The last pinion of a servo's gear train turns the output gear: 32 teeth, module 0.3, 25 degrees, at 6.3 mm centres, 3.2 to 1. At stall that mesh carries 101 N, and the pinion passes on 138 mN m in either direction.

It runs on a fixed, hardened 1.505 mm pin. Along the pin it has 4.1 mm between the gear below and the ceiling. Measured from the gear below, the output gear's face spans 1.6 to 3.9 mm. A hardened 31-tooth wheel, 1.2 mm thick, drives the pinion and must be carried on it from 0.15 mm up.

Play here shows directly at the output, so the bore must be close. Our shop can't grind bores under 3 mm. Greased; 3,000 a year.

With 32 teeth on the output, 3.2 to 1 gives ten here. A profile shift of 0.4 module thickens their roots, and 0.49 mm of wall remains round the 1.51 mm bore.

The steel is 16MnCr5: the case resists the 101 N contact and the core stays tough. After reaming, hobbing and hardening, the bore is lapped to size, since it's too small to grind. Pressing the wheel on squeezes the bore, which has only 0.005 mm of play on the pin, so it's lapped through to size again with the wheel in place.

For the wheel, the teeth are cut down to 2.99 mm over 1.2 mm of length. These ten stubs drive it by their flanks: 138 / 1.37 = 100 N, or 10 N each. They are ground to h5, so that the press can't grow enough to crack the hardened wheel.

Above them the full teeth cover the output gear's whole face. Plain 2.3 mm hubs, 0.15 mm below and 0.1 above, rub on the neighbours instead of the teeth. At 4 mm long, it floats 0.1.

CAD program (CadQuery, mm):

```python
"""Fourth pinion."""

from math import acos, atan2, cos, hypot, pi, radians, sin, tan
import cadquery as cq

SMALL_LEAD_IN = 0.1
MODULE, PRESSURE_ANGLE = 0.3, radians(25)  # the finest hob, at the angle that suits few teeth
DEDENDUM, HOB_CORNER = 1.25, 0.3  # in modules
THINNING = 0.005
COUNT, SHIFT, ADDENDUM = 10, 0.4, 0.92  # shift and addendum in modules
PIN_D = 1.5
RUNNING_PLAY = 0.01
BORE, HUB_D, HUB_H, WHEEL_T, HEIGHT = PIN_D + RUNNING_PLAY, 2.3, 0.15, 1.2, 4
TOP_HUB_H, STUB_TOOTH_H = 0.1, 0.25


def involute(angle):
    return tan(angle) - angle


def polar(r, angle):
    return r * cos(angle), r * sin(angle)


def fillet_point(slope):
    """Radius and half tooth angle of the point that the hob's corner cuts where its normal has that slope."""
    pitch_r, corner = MODULE * COUNT / 2, MODULE * HOB_CORNER
    depth = MODULE * (DEDENDUM - SHIFT) - corner
    flat = MODULE * (pi / 4 - DEDENDUM * tan(PRESSURE_ANGLE)) + THINNING / 2 - corner * (1 - sin(PRESSURE_ANGLE)) / cos(PRESSURE_ANGLE)
    along, out = depth / tan(slope) + corner * cos(slope), pitch_r - depth - corner * sin(slope)
    return hypot(along, out), pi / COUNT - atan2(along, out) + (depth / tan(slope) - flat) / pitch_r


PITCH_R = MODULE * COUNT / 2
BASE_R = PITCH_R * cos(PRESSURE_ANGLE)
START_R = max(BASE_R, fillet_point(PRESSURE_ANGLE)[0])  # the involute begins at start
ROOT_R = PITCH_R + MODULE * (SHIFT - DEDENDUM)
TIP_R = PITCH_R + MODULE * (SHIFT + ADDENDUM)


def half_tooth(r):
    """Half the angle that a tooth takes at radius r."""
    at_pitch = (pi / 2 + 2 * SHIFT * tan(PRESSURE_ANGLE) - THINNING / MODULE) / COUNT
    return at_pitch + involute(PRESSURE_ANGLE) - involute(acos(min(1, BASE_R / r)))


def flank_points():
    """Radius and half tooth angle along a flank: the root's fillet, which runs into the involute."""
    root_fillet = [fillet_point(radians(slope)) for slope in (90, 65, 45, 33)]
    return root_fillet + [(r, half_tooth(r)) for r in (START_R + (TIP_R - START_R) * (k / 6) ** 1.5 for k in range(7))]


def gear_outline(plane):
    """Hobbed teeth, the first one on +x."""
    flank, pitch = flank_points(), 2 * pi / COUNT
    (root, foot), (tip, land) = flank[0], flank[-1]
    outline = plane.moveTo(*polar(root, -foot))
    for middle in (k * pitch for k in range(COUNT)):
        rising = [polar(r, middle - half) for r, half in flank]
        falling = [polar(r, middle + half) for r, half in reversed(flank)]
        outline = (
            outline.spline(rising[1:], includeCurrent=True)
            .threePointArc(polar(tip, middle), polar(tip, middle + land))
            .spline(falling[1:], includeCurrent=True)
            .lineTo(*polar(root, middle + pitch - foot))
        )
    return outline.close()


stub_radius = ROOT_R + STUB_TOOTH_H
fillet_room = SMALL_LEAD_IN

wheel_seat = (
    cq.Workplane("XY", origin=(0, 0, HUB_H))
    .circle(2 * stub_radius)
    .circle(stub_radius)
    .extrude(WHEEL_T)
)
hub = cq.Workplane("XY").circle(HUB_D / 2).extrude(HEIGHT)

result = (
    gear_outline(cq.Workplane("XY", origin=(0, 0, HUB_H)))
    .extrude(HEIGHT - HUB_H - TOP_HUB_H)
    .cut(wheel_seat)
    .union(hub)
    .faces(">Z")
    .workplane(origin=(0, 0, HEIGHT))
    .cskHole(BORE, BORE + 2 * fillet_room, 90)
)
```
